- Guards the rear outlet of a mower deck: clippings may fall out, but stones must not fly back and a boot must stay at least 100 mm from the blade's tip.
- Datum: the outer face of the deck's rear wall, and that wall's lower edge.
- Outlet in the wall: 200 mm wide, 66 mm high from the lower edge.
- The blade's tip passes 19 mm ahead of the datum face.
- The deck's top plate closes the space above, 92 mm over the lower edge.
- The deck rides up and down: its lower edge is 16 mm off the ground at the lowest cut and 146 mm at the highest.
- A rubber flap 200 mm wide hangs behind on four M6 bolts, 20 mm up, at 26 and 78 mm either side of the middle.
- Frame plates stand 168 mm to each side of the middle.
- One per machine, 400 a year.

Stones leave the outlet roughly level, so a steel wall has to stand across their path while the bottom stays open. I fold a U from 3 mm S235 with two square bends and weld it to the rear wall and the top plate.

It reaches 104 mm back. Less the sheet, and with the 19 mm ahead of the datum, the wall stands 120 mm behind the blade's tip, more than a boot that meets it needs. It is 92 mm deep, down to the deck's own lower edge, so there is no gap to shoot through above that level.

The hood does not keep the boot 100 mm away at high cuts: with the edge up to 146 mm off the ground, a boot slides under it to the blade. A deeper wall would strike the ground at the lowest cut, where only 16 mm are left. So the 100 mm need stays missed at high cuts, and the machine must not be used without a warning sign on the back of the electrical box, which juts out over the hood and hides it from anyone standing close. I ask the designer of the box's lid for it: 160 mm wide and 80 mm high, on the flat back beside the latch's knob, with the words "Stop the blade by radio before you step near".

A sign holds no boot back. The lead engineer has to choose: accept the miss with the sign, or add a guard hung from the frame, which stays low while the deck rises but costs ground clearance at high cuts.

Outside it is 220 mm wide, inside 214 mm, which takes the 200 mm outlet with 7 mm to spare each side and stays well within the frame plates. Four 6.6 mm holes in the rear wall hold the rubber flap.

The part in build123d (millimetres):

```python
"""Deck tail. A steel hood round the outlet, as deep as the deck's rear wall and open only downward: it stops stones, and holds off a boot that meets its wall.

It is drawn in its place on the machine, x forward, y to the left, z up: the datum face lies at x = -261, the lower edge at z = 108."""

from build123d import *

CLEAR = {3: 3.4, 4: 4.5, 6: 6.6, 8: 9, 10: 11, 12: 13.5, 16: 17, 20: 21}  # clearance holes
DECK_T = 3
DECK_TOP = 203
SKIRT_BOTTOM = 108
DECK_REAR = -261
TAIL_REAR, TAIL_Y = -365, 110  # the tail's wall stands 120 behind the blade's tip
DECK_UNDER = DECK_TOP - DECK_T
REAR_FLAP_Z = 128
REAR_FLAP_BOLTS = (-78, -26, 26, 78)


def outline(*corners):
    """A polygon; a corner (x, y, r) is rounded."""
    with BuildSketch() as sketch:
        with BuildLine():
            Polyline(*[c[:2] for c in corners], close=True)
        make_face()
        for x, y, radius in [c for c in corners if len(c) == 3]:
            fillet(sketch.vertices().sort_by_distance((x, y, 0))[0], radius)
    return sketch.sketch


def folded(points, thickness, radius=None):
    """The section of a folded sheet: points lie on one face, the metal is to their left, radius is the inside one."""
    radius = radius or thickness
    ways = [(Vector(b) - Vector(a)).normalized() for a, b in zip(points, points[1:])]
    near, far = [], []
    for point, a, b in zip(points, [ways[0], *ways], [*ways, ways[-1]]):
        across = Vector(point) + Vector(-a.Y - b.Y, a.X + b.X) * (thickness / (1 + a.dot(b)))
        turn = a.cross(b).Z
        radii = ((), ()) if abs(turn) < 1e-9 else ((radius + thickness,), (radius,))[::1 if turn > 0 else -1]
        near.append((*point, *radii[0]))
        far.append((across.X, across.Y, *radii[1]))
    return outline(*near, *far[::-1])


def front(x):
    """The plane across the machine at x, with y and z as its axes."""
    return Plane.YZ.offset(x)


def level(z):
    return Plane.XY.offset(z)


TAIL_SHAPE = [(DECK_REAR, TAIL_Y), (TAIL_REAR, TAIL_Y), (TAIL_REAR, -TAIL_Y), (DECK_REAR, -TAIL_Y)]

with BuildPart() as tail:
    extrude(level(SKIRT_BOTTOM) * folded(TAIL_SHAPE, DECK_T), DECK_UNDER - SKIRT_BOTTOM, dir=(0, 0, 1))
    with BuildSketch(front(TAIL_REAR)):
        with Locations(*[(y, REAR_FLAP_Z) for y in REAR_FLAP_BOLTS]):
            Circle(CLEAR[6] / 2)
    extrude(amount=DECK_T, mode=Mode.SUBTRACT)

result = tail.part
```
